A power saw's mains cord, 8.6 mm thick, must not pull on its terminals when someone yanks it with 160 N. Inside the handle the cord crosses a rib between two screw posts, 18 mm apart between centres, that take 4.2 mm tapping screws; the rib's top lies 6.45 mm below the tops of the posts, and the handle's roof 13.5 mm above them. The missing piece bridges the posts, must not cut the sheath and must not conduct; 30,000 a year.

A flat bar across the posts squeezes the cord from 8.6 to 6.45 mm against the rib, so the posts set the grip and the assembler can't overtighten it.

To hold 160 N by friction on two sides, at a coefficient of 0.4, the bar must press with 200 N. Spread over the cord's width between screws 18 mm apart, that bends it with about 0.7 N·m. A section 9 mm wide and 3 mm thick sees some 50 MPa, which glass-filled nylon carries, and nylon insulates too. But 200 N is what the grip needs; what a squeeze of 2.15 mm really gives depends on the sheath, and isn't known yet. A clamped cord has to stand the 160 N pull before the tool is made; if it slips, the bar needs a low, rounded ridge underneath, which the model doesn't have yet.

The bar is 27 mm long with rounded corners and two 4.5 mm holes. With the screw heads it stands 6.5 mm above the posts, well under the roof. It has no hooks or teeth, so it moulds in a plain two-part tool. Its two long lower edges lie across the cord, and square ones could cut into the sheath when it is yanked. So the lower rim is rounded to a 1 mm radius all the way round, and the tool parts where the rounding meets the sides. That leaves a flat 7 mm wide to sit on the posts and press on the cord.

CAD program (OpenSCAD, mm):

```openscad
// Cord clamp.

$fn = 96;

SIDES = [1, -1];
CLIP_SPAN = 18;
CLIP_T = 3;
EDGE_R = 1;  // the lower edges cross the cord and must not cut its sheath
MARGIN = 4.5;  // from the hole centres to the outline
CORNER_R = 4;
TAPER = 1.5;  // degrees
HOLE_D = 4.5;

eps = 0.01;

// One corner of the clamp, with its draft and its rounded lower edge
module corner() {
    arc_x = CORNER_R - EDGE_R * tan(TAPER) - EDGE_R / cos(TAPER);
    steps = 24;

    rotate_extrude()
        polygon(concat(
            [[0, 0]],
            [for (i = [0 : steps])
                let (a = -90 + (90 + TAPER) * i / steps)
                [arc_x + EDGE_R * cos(a), EDGE_R + EDGE_R * sin(a)]],
            [[CORNER_R - CLIP_T * tan(TAPER), CLIP_T], [0, CLIP_T]]
        ));
}

module body() {
    hull()
        for (sx = SIDES, sy = SIDES)
            translate([sx * (CLIP_SPAN / 2 + MARGIN - CORNER_R),
                       sy * (MARGIN - CORNER_R), 0])
                corner();
}

module clamp() {
    difference() {
        body();
        for (s = SIDES)
            translate([s * CLIP_SPAN / 2, 0, -eps])
                cylinder(d = HOLE_D, h = CLIP_T + 2 * eps);
    }
}

clamp();
```
